- Joins a gearbox to a driven wheel on a robotic mower and carries that wheel.
- Positions along the axis, in mm outward from the gearbox's mounting face:
  - gearbox shaft, 8 mm, ends at 13.5; a 3 x 12 cross pin goes through it at 9.5
  - 6001 bearings (12 mm bore) at 17.7 to 25.7 and 29.7 to 37.7
  - lip seal for a 16 mm shaft at 38.2 to 45.2
  - wheel hub, 7 thick, from 47; then 3.5 of wheel, a washer and an M10 lock nut up to 71
  - a cap closes the wheel at 74
- Torque: 2.2 N m rated, 5 N m peak. The gearbox must feel no wheel load.
- Radial load: 65 N at 52.
- Wet grass and fertiliser on the outer end. 80,000 a year.

The seal's lip needs a smooth, rustproof land, and the bearings need a true journal. That makes this a turned part, in free-cutting 303 stainless.

It steps from 12.005 mm at the bearings to 16 mm at the seal. The step locates the outer bearing, and a circlip groove behind the inner one keeps the shaft in. A 20° lead at the land's outer end opens the seal's lip during assembly. It starts at 14.8 mm, though, and handbooks ask for 14 mm on a 16 mm shaft, so on the bare shaft the lip can catch on its edge. A longer lead would take away half of the face that the hub rests on. So the seal is pushed on over a tapered sleeve that fits the 14 mm seat and is 16 mm wide where it meets the land. The lip leaves the sleeve beyond that edge, and the lead opens it again. The sleeve also covers the thread and the edges of the flats, so it is at least 26 mm long. It comes off before the hub goes on, and whoever renews a seal needs one too.

The motor's end has an 8.5 mm bore and a 3.3 mm slot. The gearbox shaft floats in the bore, and only its cross pin touches, so the wheel's weight stays on the bearings. But the pin slides freely only along its own length. Where the two shafts are out of line across it, one end takes all the torque and pushes the gearbox shaft sideways, with up to 2200/4.85 = 450 N at rated torque and 1,030 N at peak. The offset must therefore stay within the gearbox shaft's own play at the pin; measure both on the first samples. The slot's sides lie 3.9 to 5.8 mm from the axis, so at 5 N m each end of the pin, if both share, pushes with 5000/(2 × 4.85) = 515 N. Even if the round pin met the flat side along its whole 1.85 mm, the elastic pressure would be about 2,550 MPa, and 303 yields at some 240 MPa, so the side dents. But the slot is 0.3 mm wider than the pin, which therefore turns by 1.5° before it touches, and bears on the side's outer edge first. At three times yield it needs 515/720 = 0.72 mm² there. That is a dent 0.76 mm wide and about 0.05 mm deep at the edge, which runs out 1.4 mm further in; it is about 0.08 mm deep if one end takes it all. That does no harm by itself, but how far it wears as the torque reverses is still to be tested.

For the wheel there is a 14 mm seat with two flats 11 mm apart, then an M10 thread. The nut clamps the hub against the land's end face. Bending at the 11.5 mm groove is 65 × 15.4/149 = 7 MPa.

The model, in CadQuery:

```python
"""Wheel shaft."""

import math
import cadquery as cq


def slope(degrees):
    return math.tan(math.radians(degrees))


BEARING_Z = (17.7, 29.7)
HUB_Z = 47
SHAFT_Z, SEAT_END, SEAT_D, SEAT_AF = (6, 73), 57, 14, 11

JOURNAL_D, LAND_D, THREAD_D = 12.005, 16, 10  # 12 k5 for two 6001 bearings
SHOULDER = BEARING_Z[1] + 8
SOCKET_BORE, SLOT = (8.5, 15), (3.3, 12.5)  # for the gearbox's shaft and its cross pin: width, and where each ends
BORE_LEAD, SLOT_LEAD, SEAL_LEAD = 0.3, 0.8, 1.6  # chamfers; the last, of 20 degrees, opens the seal's lip as it comes off its fitting sleeve
GROOVES = [(11.5, BEARING_Z[0] - 1.1, 1.1), (11.5, SHOULDER - 1.1, 1.1), (13.2, HUB_Z, 1.1), (7.7, SEAT_END, 2.65)]  # root, start, width: DIN 471, and three reliefs


def shaft_outline():
    """Radius and z of the turned skin from the motor's end, without its grooves."""
    (z0, z1), j, land, seat, m = SHAFT_Z, JOURNAL_D / 2, LAND_D / 2, SEAT_D / 2, THREAD_D / 2
    return [
        (j - 0.5, z0), (j, z0 + 0.5), (j, SHOULDER),
        (land - 0.4, SHOULDER), (land, SHOULDER + 1), (land, HUB_Z - SEAL_LEAD),
        (land - SEAL_LEAD * slope(20), HUB_Z), (seat, HUB_Z),
        (seat, SEAT_END - 0.5), (seat - 0.5, SEAT_END),
        (m, SEAT_END), (m, z1 - 1), (m - 1, z1),
    ]


(z0, z1), (d, end), half = SHAFT_Z, SOCKET_BORE, SLOT[0] / 2
socket = [(0, end + d / 2 * slope(20)), (d / 2, end), (d / 2, z0 + BORE_LEAD), (d / 2 + BORE_LEAD, z0)]
shaft = (
    cq.Workplane("XZ")
    .polyline([*socket, *shaft_outline(), (0, z1)])
    .close()
    .revolve(360, (0, 0, 0), (0, 1, 0))
)

for root, z, wide in GROOVES:
    shaft = shaft.cut(
        cq.Workplane("XY", origin=(0, 0, z)).circle(LAND_D / 2).circle(root / 2).extrude(wide)
    )

slot = (
    cq.Workplane("YZ")
    .polyline([
        (half + SLOT_LEAD, z0), (half, z0 + SLOT_LEAD), (half, SLOT[1]),
        (-half, SLOT[1]), (-half, z0 + SLOT_LEAD), (-half - SLOT_LEAD, z0),
    ])
    .close()
    .extrude(7, both=True)
)
flat = (
    cq.Workplane("XY")
    .box(9 - SEAT_AF / 2, 18, SEAT_END - HUB_Z, centered=(False, True, False))
    .translate((SEAT_AF / 2, 0, HUB_Z))
)

result = shaft.cut(slot).cut(flat).cut(flat.mirror("YZ"))
```
